- Drives a rubber track through windows in its band.
- Track: 72 mm pitch, with windows 42 mm long and 28 mm wide. The band is 22 mm thick, and its cords lie 9 mm above the inner face. Guide lugs leave 38 mm between them.
- Hub: 70 mm register and a 136 mm flange, with six M10 threads on a 110 mm circle.
- Speed: 107 rpm has to give the track about 1.5 m/s.
- Torque: 245 N m continuous, 555 N m peak, both ways.
- Environment: grit, mud and water between tooth and window.
- 200 a year.

Speed picks the tooth count. Twelve teeth give 12 × 72 × 107 / 60 = 1,541 mm/s, while eleven give only 1,412.

The cords must run on the pitch circle, 12 × 72 / 2π = 137.5 mm in radius. The band therefore rests on a root circle 9 mm smaller, at 128.5 mm.

Each tooth is 20 mm high, so it stays inside the 22 mm band. It is 32 mm wide at the root and 14 mm at the tip before rounding, and enters a 42 mm window freely. The plate is 20 mm thick, with 4 mm of room on each side.

If one tooth took the peak at its tip, 3.74 kN × 20 mm over 3,478 mm³ gives 21 MPa. Strength is no issue, but grit is, so I choose 450 HB wear plate.

It is plasma-cut, then the 70.1 mm register is milled and the six 11 mm screw holes are drilled. Six 34 mm holes save 0.9 kg.

The part in FreeCAD (millimetres):

```python
"""Sprocket."""

import math
import FreeCAD as App
import Part
from FreeCAD import Vector

CLEAR = {3: 3.4, 4: 4.5, 5: 5.5, 6: 6.6, 8: 9, 10: 11, 12: 13.5, 16: 17.5}
TRACK_PITCH = 72
CORD_DEPTH = 9
SPROCKET_TEETH, SPROCKET_T, SPROCKET_PCD, SPROCKET_BORE, TOOTH_H = 12, 20, 110, 70.1, 20
SPROCKET_ROOT = SPROCKET_TEETH * TRACK_PITCH / (2 * math.pi) - CORD_DEPTH


def polar(r, angle, centre=(0, 0)):
    return centre[0] + r * math.cos(math.radians(angle)), centre[1] + r * math.sin(math.radians(angle))


def circle(pcd, angles):
    return [polar(pcd / 2, a) for a in angles]


def holes(d, points):
    """Cutters for round holes through the sprocket."""
    return [Part.makeCylinder(d / 2, SPROCKET_T + 2, Vector(x, y, -1)) for x, y in points]


SIX = range(0, 360, 60)

points = [(-4, -18), (TOOTH_H, -7), (TOOTH_H, 7), (-4, 18), (-4, -18)]
profile = Part.makePolygon([Vector(SPROCKET_ROOT + x, y, 0) for x, y in points])
tooth = Part.Face(profile).extrude(Vector(0, 0, SPROCKET_T))
tip_corners = [
    e for e in tooth.Edges
    if abs(e.CenterOfMass.x - SPROCKET_ROOT - TOOTH_H) < 0.01 and abs(e.CenterOfMass.z - SPROCKET_T / 2) < 0.01
]
tooth = tooth.makeFillet(5, tip_corners)
teeth = [tooth.rotated(Vector(0, 0, 0), Vector(0, 0, 1), k * 360 / SPROCKET_TEETH) for k in range(SPROCKET_TEETH)]

sprocket = Part.makeCylinder(SPROCKET_ROOT, SPROCKET_T).multiFuse(teeth).removeSplitter()
sprocket = sprocket.cut(
    holes(SPROCKET_BORE, [(0, 0)])
    + holes(CLEAR[10], circle(SPROCKET_PCD, SIX))
    + holes(34, circle(180, range(30, 360, 60)))
)

result = sprocket
Part.show(result)
```
